Two scissor blades turn on each other about this post, 5,000 of which are needed a year. Let z = 0 be the plane where the blades meet. Below it, a shielded ball bearing sits in the lower blade from z = −0.7 to −3.2, flush with that blade's outer face: bore 4 mm, inner ring 5.1 mm outside, seat 7 mm. Above it, the upper blade has a 3.5 mm square hole up to z = 2.1 and must not turn on the post; nor must a plate at z = 2.8 to 3.2 with a 3.55 mm square hole. Both holes have 0.75 mm corner radii. Two disc springs, bore 4.2 mm, lie round the post between the upper blade and the plate, and the screw squeezes them. An M2.5 × 0.35 screw enters from the top, its tip reaching z = −0.75, and its head must come to a stop at z = 3.25. The screw pulls with about 36 N at its stop, and the blades push sideways with up to 117 N. Wet hair should be kept from the bearing, and nothing may stand more than 1.5 mm beyond the lower blade.

Every diameter here is coaxial, so the post is turned from stainless 303, which machines and taps well, and the flats are milled afterwards.

The 3.99 mm journal slips into the bearing. A 4.8 mm shoulder, 0.2 mm high, touches only the inner ring, so the 8 mm head clears the blade while it covers the 7 mm seat against hair. A hair is thinner than the 0.2 mm gap under the head, though, so some can creep in, and there only the bearing's shields hold them off. The head is 1 mm thick and stands 1.2 mm out of the blade.

From z = −0.3 up, four flats 3.47 mm apart key the blade and plate. The journal's own round forms the corners, which clear the radii in both holes. Between flat and thread 0.49 mm of wall remains; an M3 thread would leave 0.24 mm. The side load bends it with about 117 × 3 / 4.6 = 76 MPa, so it needs no hardening.

The top ends at z = 3.25 as the screw's stop. The thread is 4.6 mm deep, past the screw's tip, and a 0.15 mm chamfer leads the post into the bearing.

The model, in CadQuery:

```python
"""Pivot post."""

import cadquery as cq

BLADE_T = 3.2
HEAD_GAP = 0.2
THREAD_D = 2.5
HEAD_SEAT = BLADE_T + HEAD_GAP
BEARING_BORE = 4
BEARING_W = 2.5
JOURNAL_D = BEARING_BORE - 0.01
LEDGE_T = BLADE_T - BEARING_W
SQUARE_HOLE = 3.5
SQUARE_PLAY = 0.03
SQUARE = SQUARE_HOLE - SQUARE_PLAY
POST_HEAD_D, POST_HEAD_H, SHOULDER_D, SHOULDER_H, LEAD_IN = 8, 1, 4.8, 0.2, 0.15
SQUARE_FROM, TAP_DEPTH, DRILL_DEPTH, TAP_DRILL = -0.3, 4.6, 5.4, 2.15
TAKE_UP = 0.15  # then the head stops on the post, before the springs are flat: the bearing's thrust stays under 40 N
POST_TOP, POST_SEAT = HEAD_SEAT - TAKE_UP, -LEDGE_T - BEARING_W
POST_BOTTOM = POST_SEAT - SHOULDER_H - POST_HEAD_H
BREAK = 0.3

post = (
    cq.Workplane("XY", origin=(0, 0, POST_BOTTOM))
    .circle(POST_HEAD_D / 2)
    .extrude(POST_HEAD_H)
    .faces(">Z")
    .workplane()
    .circle(SHOULDER_D / 2)
    .extrude(SHOULDER_H)
    .faces(">Z")
    .workplane()
    .circle(JOURNAL_D / 2)
    .extrude(POST_TOP - POST_SEAT)
)
post = post.faces("<Z").edges().chamfer(2 * BREAK)
post = post.faces(">Z").edges().chamfer(LEAD_IN)

around_square = (
    cq.Workplane("XY", origin=(0, 0, SQUARE_FROM))
    .circle(JOURNAL_D)
    .rect(SQUARE, SQUARE)
    .extrude(POST_TOP - SQUARE_FROM)
)

result = (
    post.cut(around_square)
    .faces(">Z")
    .workplane(origin=(0, 0, POST_TOP))
    .cboreHole(TAP_DRILL, THREAD_D, TAP_DEPTH, DRILL_DEPTH)
)
```
